This part holds one flap of a bait boat's hopper shut and lets go when a solenoid pulls. It turns on an axis along x, in round seats of 4.25 mm, 4 mm deep, in two cheeks 16.5 mm apart. From the pivot's middle, y points away from the flap and z up. The seats are open above, so that the part drops in with its trunnions; a roof at z = 2.2 then shuts them, and round the stud there is room up to z = 2.7. The flap's aluminium lip rests 16.2 mm below, from x = 0.75 to 8.75; it ends at y = 0.3 and can shift 0.6 mm either way. The other flap's lip begins at x = -0.75 and must stay free. A 3 mm stud at y = 14, z = -3.5 lifts 4 mm with 6.5 N, against a 1.2 N return spring; it grips between two shoulders 3.6 mm apart. The lip presses down with 9 N. When the angler pushes the flap up again, it must latch by itself, wet and gritty. Yearly number: 10,000.

With 6.5 N to spend, friction decides. Acetal slides well on aluminium and hardly swells in water, so I mould the hook in that, as a bell crank with its trunnions in one piece.

Taking a friction of 0.3, the lip holds the toe with 2.7 N at 16 mm. Over the 14 mm tail that is 3.1 N, and the spring adds 1.2 N, so there is a margin for the pivot and some dirt.

The toe reaches 2.6 mm under the lip, and still 2 mm when the flap has shifted away. A 4 mm lift turns the hook by 16° and moves the toe 4.5 mm, enough to clear the lip at either end of its play. The lip bears at most 2.3 mm to the flap's side of the pivot, so its load turns the hook open with no more than 21 N mm. The spring's 17 N mm and the friction under the lip hold it shut.

Below the toe a 35° lead-in lets the rising flap push it aside. Shank and toe begin at x = 1, clear of the other flap. The tail is forked by a slot 3.3 mm wide for the stud, and its rounded tip is 3.4 mm thick to fit between the shoulders.

CAD program (FreeCAD, mm):

```python
"""Latch hook. A bell crank on x. Its toe carries one flap's lip; the plunger lifts its forked tail, and the toe swings clear."""

import math
import FreeCAD as App
import Part
from FreeCAD import Vector

DRAFT = 0.5  # degrees, on the hook's sides and trunnions
FLANGE_Z = 157.5  # underside of the roof over the hook, as a height in the boat
FLAP_Z = FLANGE_Z - 12
FLAP_T = 1.2
FLAP_LIP = (8, 9)
FLAP_BORE = 2.9
FLAP_TOP = FLAP_Z + FLAP_BORE / 2 + FLAP_T
HOOK_Z = FLANGE_Z - 2.2
HOOK_OVER = 0.3
HOOK_W = 16
TRUNNION = (4, 4)
SHANK, SHANK_BEND, TOE_X, TOE_REACH, TOE_LAND, TOE_LEAD = (1.3, 4.3), -5.5, 1, 2.6, 0.8, 35  # shank and toe begin at TOE_X, clear of the other flap
TAIL_AT, TAIL_T, TAIL_R, TAIL_TILT, FORK_W = (14, -3.5), 2.4, 1.7, 8, 3.3
SIDES = (1, -1)  # +x, where the toe is, and -x


def tan(angle):
    return math.tan(math.radians(angle))


def post(d, height, at, s, seam=1):
    """A drafted pin from the point at, along x to side s, that starts d across and narrows. Its seam is on the +y or -y side."""
    pin = Part.makeCone(d / 2, d / 2 - height * tan(DRAFT), height)
    along, across = Vector(s, 0, 0), Vector(0, seam, 0)
    pin.Placement = App.Placement(at, App.Rotation(across, along.cross(across), along, "ZXY"))
    return pin


TOE_Z = FLAP_TOP - FLAP_LIP[1] - HOOK_Z


def hook_side(toe, x, inset):
    """The hook's outline at x, with or without the shank and its toe, drawn in by inset."""
    (inner, outer), (tail_y, tail_z), r, tip = SHANK, TAIL_AT, TRUNNION[0] / 2, HOOK_OVER - TOE_REACH
    point = TOE_Z - TOE_LAND - (inner - tip) / tan(TOE_LEAD)
    root = tail_z + (tail_y - outer) * tan(TAIL_TILT)
    shank = [(inner, SHANK_BEND), (inner, TOE_Z), (tip, TOE_Z), (tip, TOE_Z - TOE_LAND), (inner, point), (inner + 1, point), (outer, TOE_Z - TOE_LAND)]
    points = [(-0.7 * r, -0.6 * r), *(shank if toe else []), (outer, root - TAIL_T / 2), (tail_y, tail_z - TAIL_T / 2), (tail_y, tail_z + TAIL_T / 2),
              (outer, root + TAIL_T / 2), (0.5 * r, 0.8 * r)]
    rounded = [(inner, TOE_Z), (outer, root - TAIL_T / 2)] if toe else []

    normal = Vector(1, 0, 0)
    corners = []
    for i, p in enumerate(points):
        before, at, after = [Vector(x, y, z) for y, z in (points[i - 1], p, points[(i + 1) % len(points)])]
        a, b = (at - before).normalize(), (after - at).normalize()
        na, nb = normal.cross(a), normal.cross(b)
        corner = at + (na + nb) * (inset / (1 + na.dot(nb)))
        if p in rounded:
            radius = 0.8 + inset  # both rounds are in hollow corners
            half = a.getAngle(b) / 2
            run = radius * math.tan(half)
            middle = corner + (b - a).normalize() * (radius / math.cos(half) - radius)
            corners.append((corner - a * run, middle, corner + b * run))
        else:
            corners.append((corner,))

    edges = []
    for i, corner in enumerate(corners):
        if len(corner) == 3:
            edges.append(Part.Arc(*corner).toShape())
        edges.append(Part.LineSegment(corner[-1], corners[(i + 1) % len(corners)][0]).toShape())
    return Part.Wire(edges)


def fork_slot():
    """The plunger's stud passes here."""
    y = TAIL_AT[0] + 2.5 - 10 / 2 + FORK_W / 2
    z, height = TAIL_AT[1] - TAIL_R - 1, 2 * (TAIL_R + 1)
    end = Part.makeCylinder(FORK_W / 2, height, Vector(0, y, z))
    sides = Part.makeBox(FORK_W, 10 - FORK_W, height, Vector(-FORK_W / 2, y, z))
    return end.fuse(sides).removeSplitter()


parts = []
for s in SIDES:
    width = HOOK_W / 2 - s * TOE_X
    parts.append(Part.makeLoft([hook_side(s > 0, TOE_X, 0), hook_side(s > 0, s * HOOK_W / 2, width * tan(DRAFT))], True, True))
    parts.append(post(TRUNNION[0] + 0.2, width, Vector(TOE_X, 0, 0), s))
    parts.append(post(2 * TAIL_R, width, Vector(TOE_X, *TAIL_AT), s, -1))
    parts.append(post(TRUNNION[0], TRUNNION[1], Vector(s * HOOK_W / 2, 0, 0), s))

hook = parts[0].multiFuse(parts[1:]).removeSplitter()
result = hook.cut(fork_slot()).removeSplitter()
Part.show(result)
```
